At the root of each drone arm, this upper half of a split clamp presses a 40 mm tube onto a lower half and passes the arm's load to a flat plate, whose underside is 25 mm above the tube's axis. Measured from the body's centre, the tube starts at 91 mm and the clamp may run from 90 to 162 mm; the plate has 3.4 mm holes at 96, 126 and 156 mm, 24.5 mm to each side, the lower half has such holes at 96 and 156 mm for screws from below, and M4 bolts cross the tube upright at 106 and 146 mm. It sees 107 N m of bending and 26 N m of twist, in a bay shut against spray, and 4,800 are made a year.

The section is the same along the whole length, so I extrude it in 6063-T6 and saw off 72 mm, the full room. Bending then bears near the ends with about 107 N m / 0.048 m = 2.2 kN; a shorter clamp would raise that.

A half ring with a 2.5 mm wall joins two 6.5 mm columns and a 10 mm crown that reach the plate. The bore has a radius of 20.1 mm but is set 0.1 mm low, so it bears on the tube at the crown and is eased at the sides. The cap stops 0.5 mm above the axis, which leaves a gap for the screws to close.

The columns are tapped M3, 10 mm deep, from the top at six places and from below at four. The crown is tapped M4 through 5 mm for the cross bolts, so no nuts are needed above the plate.

The part in build123d (millimetres):

```python
"""Clamp cap."""

from build123d import *

PITCH = {3: 0.5, 4: 0.7, 5: 0.8, 6: 1}
TUBE_PLAY = 0.1
MAIN_D = 40
PLATE_GAP = 50
CLAMP_FROM, CLAMP_LENGTH, CLAMP_WALL, CLAMP_GAP = 90, 72, 2.5, 1
CLAMP_SCREW_U, CLAMP_SCREW_V, CLAMP_COLUMN, CLAMP_CROWN, CLAMP_TAP = (96, 156), 24.5, 6.5, 10, 10
CROSS_BOLT_U, TOP_SCREW_U = (106, 146), 126
MIN_Z = (Align.CENTER, Align.CENTER, Align.MIN)
CLAMP_SCREWS = [(u, side * CLAMP_SCREW_V) for u in CLAMP_SCREW_U for side in (1, -1)]
TOP_SCREWS = CLAMP_SCREWS + [(TOP_SCREW_U, side * CLAMP_SCREW_V) for side in (1, -1)]
CROSS_BOLTS = [(u, 0) for u in CROSS_BOLT_U]


def clamp_section():
    """The extrusion of both clamp halves: a half ring, two screw columns and a crown. The bore bears at the crown and is eased at the sides."""
    with BuildSketch() as section:
        Circle(MAIN_D / 2 + CLAMP_WALL)
        Rectangle(CLAMP_CROWN, PLATE_GAP)
        with Locations((CLAMP_SCREW_V, 0), (-CLAMP_SCREW_V, 0)):
            Rectangle(CLAMP_COLUMN, PLATE_GAP)
        with Locations((0, -TUBE_PLAY)):
            Circle(MAIN_D / 2 + TUBE_PLAY, mode=Mode.SUBTRACT)
        split(bisect_by=Plane.XZ.offset(-CLAMP_GAP / 2), keep=Keep.BOTTOM)
        fillet([v for v in section.vertices() if CLAMP_GAP < v.Y < PLATE_GAP / 2 - 1], 1.5)
        fillet([v for v in section.vertices() if v.Y < CLAMP_GAP or v.Y > PLATE_GAP / 2 - 0.01], 0.4)
    return section.sketch


with BuildPart() as cap:
    with BuildSketch(Plane.YZ.offset(CLAMP_FROM)):
        add(clamp_section())
    extrude(amount=CLAMP_LENGTH)
    with Locations(*TOP_SCREWS):
        Hole((3 - PITCH[3]) / 2)
    with Locations(*[(u, v, CLAMP_GAP / 2) for u, v in CLAMP_SCREWS], *[(u, v, PLATE_GAP / 2 - CLAMP_TAP) for u, v in TOP_SCREWS]):
        Cylinder(3 / 2, CLAMP_TAP, align=MIN_Z, mode=Mode.SUBTRACT)
    with Locations(*CROSS_BOLTS):
        Hole(4 / 2)

result = cap.part
```
